We need the right-hand wall of a driverless stacker's body, 200 a year, for indoor use. Measure y from the bumper and z from the ground; the wall's inner face is 390 mm from the centreline.

Welded to it inside: floor plate (z 60 to 80), drive deck (z 375 to 400, up to y 565), bulkhead (y 948 to 960), axle block (from y 960 back, z 45 to 518), a ledge for the tower's bridge (y 392 to 550, z 990 to 1010) and a cleat for the electrical panel (y 555 to 565, z 675 to 995). A leg and a 10 mm pad round the mast pin are welded outside. In front, below the hood, the body's skirt ends at y 289.5; behind, the load wheel's sheet box starts at y 1098 (z 239 to 525).

The mast is held by a 40 mm pin at y 1018, z 910, which pulls towards the forks with about 8 kN.

The hood's rear edge runs through (288, 287), (297, 600), (317, 900), (334, 1010), (358, 1050) and (398, 1064). A 10 mm hood peg enters at z 800, 8 mm from the inner face. Sheet covers lie on top, level at z 1110 to y 596, then falling 14°, with a 500 mm radius between; their M6 screws are at y 435, 505, 700 and 920.

An 84 × 120 charging socket sits at (659, 845), with M6 screws 72 above and below. Two M16 antennas go at (372, 1000) and (845, 940).

The wall joins the mast pin to the floor and also carries the covers, so one flat S355 plate, laser cut, does both jobs.

I take 20 mm. The pin then bears with 8000 / (40 × 20) = 10 MPa, which is little. The thickness is really set by the top edge, where the M6 cover threads leave 7 mm of steel on each side. The same edge in front takes the hood peg, in a 10.5 mm hole.

The front outline follows the hood 2 mm behind its edge, measured along y. Up the front that keeps the hood off the plate. Under the hood's last run, from (358, 1050) to (398, 1064), it alone would leave a gap square to the edge of only 2 × sin 19.3° = 0.7 mm, which the tolerance of laser cutting and the peg's play can use up. So the plate's two corners there lie 1.4 mm lower, at (360, 1048.6) and (400, 1062.6). That adds 1.4 × cos 19.3° = 1.3 mm and gives 2 mm there too. The top follows the covers, with a 500 mm radius where they start to fall. Behind the bulkhead the plate steps down to z 960. The pin hole is 40.5 mm, with 56 mm of plate left on the side towards which it pulls.

The socket's opening has 0.5 mm of play all round. Its screw threads are blind from inside, so the outer face stays closed.

The part in CadQuery (millimetres):

```python
"""Right side: x here is the brief's y, y is its z, and z runs outward from the wall's inner face."""

import math
import cadquery as cq

PLATE = 20
FLOOR_Z = 60
SIDE_Y = 290
SIDE_END = 1094
SIDE_STEP = 960
SIDE_ROUND = 10
BULKHEAD_Y = 960
DECK_Y = 400
DECK_Z = 1110
DECK_BREAK = 596
DECK_FALL = 14
DECK_BOW = 500
DECK_SCREWS = (435, 505)
LID_SCREWS = (700, 920)
TRUNNION = (1018, 910)
TRUNNION_D = 40
TRUNNION_HOLE = TRUNNION_D + 0.5
ANTENNAS = [(372, 1000), (845, 940)]
SOCKET, SOCKET_SIZE, SOCKET_SCREWS = (659, 845), (84, 120), [(0, -72), (0, 72)]
HOOD_Z = 287
HOOD_END = 398
HOOD_EDGE = [(288, HOOD_Z), (297, 600), (317, 900), (334, 1010), (358, 1050), (HOOD_END, 1064)]
HOOD_DROP = 1.4  # lowers the plate's corners under the hood's last run, to keep 2 mm square to its edge
PEG_Y, PEG_Z, PEG_D, PEG_IN = 308, 800, 10, 8  # the last from the side plate's inner face
PITCH = {3: 0.5, 4: 0.7, 5: 0.8, 6: 1, 8: 1.25, 10: 1.5, 12: 1.75, 16: 2, 20: 2.5}


def sin(a):
    return math.sin(math.radians(a))


def cos(a):
    return math.cos(math.radians(a))


def tan(a):
    return math.tan(math.radians(a))


def about(centre, points):
    return [(centre[0] + u, centre[1] + v) for u, v in points]


def facing(at, way, x=(1, 0, 0)):
    """A place whose z points that way."""
    return cq.Plane(origin=at, xDir=x, normal=way).location


def turned(profile, at):
    """Revolves (radius, z) corners about z."""
    return cq.Workplane("XZ").polyline(profile).close().revolve(360, (0, 0), (0, 1)).val().moved(at)


def tap(body, d, depth, places):
    """Blind threads, each with its tap drill's hole under it."""
    core, floor = (d - PITCH[d]) / 2, depth + 3 * PITCH[d]
    profile = [(0, 3), (d / 2, 3), (d / 2, -depth), (core, -depth), (core, -floor), (0, -floor - core / tan(59))]
    for place in places:
        body = body.cut(turned(profile, place))
    return body


def deck_z(y):
    return DECK_Z - max(y - DECK_BREAK, 0) * tan(DECK_FALL)


def deck_up(y):
    return (sin(DECK_FALL), cos(DECK_FALL), 0) if y > DECK_BREAK else (0, 1, 0)


def side_plate(peg):
    front = [
        (SIDE_Y, FLOOR_Z),
        *((y + 2, z) for y, z in HOOD_EDGE[:-2]),
        *((y + 2, z - HOOD_DROP) for y, z in HOOD_EDGE[-2:]),
        (DECK_Y, DECK_Z),
    ]
    bow = DECK_BOW * tan(DECK_FALL / 2)  # from the deck's break to each end of its arc
    side = cq.Workplane("XY").moveTo(*front[0])
    for point in front[1:]:
        side = side.lineTo(*point)
    side = (
        side.lineTo(DECK_BREAK - bow, DECK_Z)
        .tangentArcPoint((DECK_BREAK + bow * cos(DECK_FALL), DECK_Z - bow * sin(DECK_FALL)), relative=False)
        .lineTo(BULKHEAD_Y, deck_z(BULKHEAD_Y))
        .lineTo(BULKHEAD_Y, SIDE_STEP + SIDE_ROUND)
        .tangentArcPoint((BULKHEAD_Y + SIDE_ROUND, SIDE_STEP), relative=False)
        .lineTo(SIDE_END - SIDE_ROUND, SIDE_STEP)
        .tangentArcPoint((SIDE_END, SIDE_STEP - SIDE_ROUND), relative=False)
        .lineTo(SIDE_END, FLOOR_Z)
        .close()
        .extrude(PLATE)
    )
    side = side.cut(cq.Workplane("XY").pushPoints([TRUNNION]).circle(TRUNNION_HOLE / 2).extrude(PLATE))
    side = side.cut(cq.Workplane("XY").pushPoints(ANTENNAS).circle(16 / 2).extrude(PLATE))
    side = tap(side, 6, 12, [facing((y, deck_z(y), PLATE / 2), deck_up(y), (0, 0, 1)) for y in DECK_SCREWS + LID_SCREWS])
    r = PEG_D / 2 + 0.25  # takes the hood's peg
    hole = [(0, 0), (r, 0), (r, -28), (0, -28 - r / tan(59))]
    return side.cut(turned(hole, facing((PEG_Y, PEG_Z, peg), (-1, 0, 0), (0, 1, 0))))


socket = (
    cq.Workplane("XY")
    .center(*SOCKET)
    .rect(SOCKET_SIZE[0] + 1, SOCKET_SIZE[1] + 1)
    .extrude(PLATE)
    .edges("|Z")
    .fillet(8)
)
side = side_plate(PEG_IN).cut(socket)
side = tap(side, 6, 11, [facing((*p, 0), (0, 0, -1)) for p in about(SOCKET, SOCKET_SCREWS)])

result = side
```
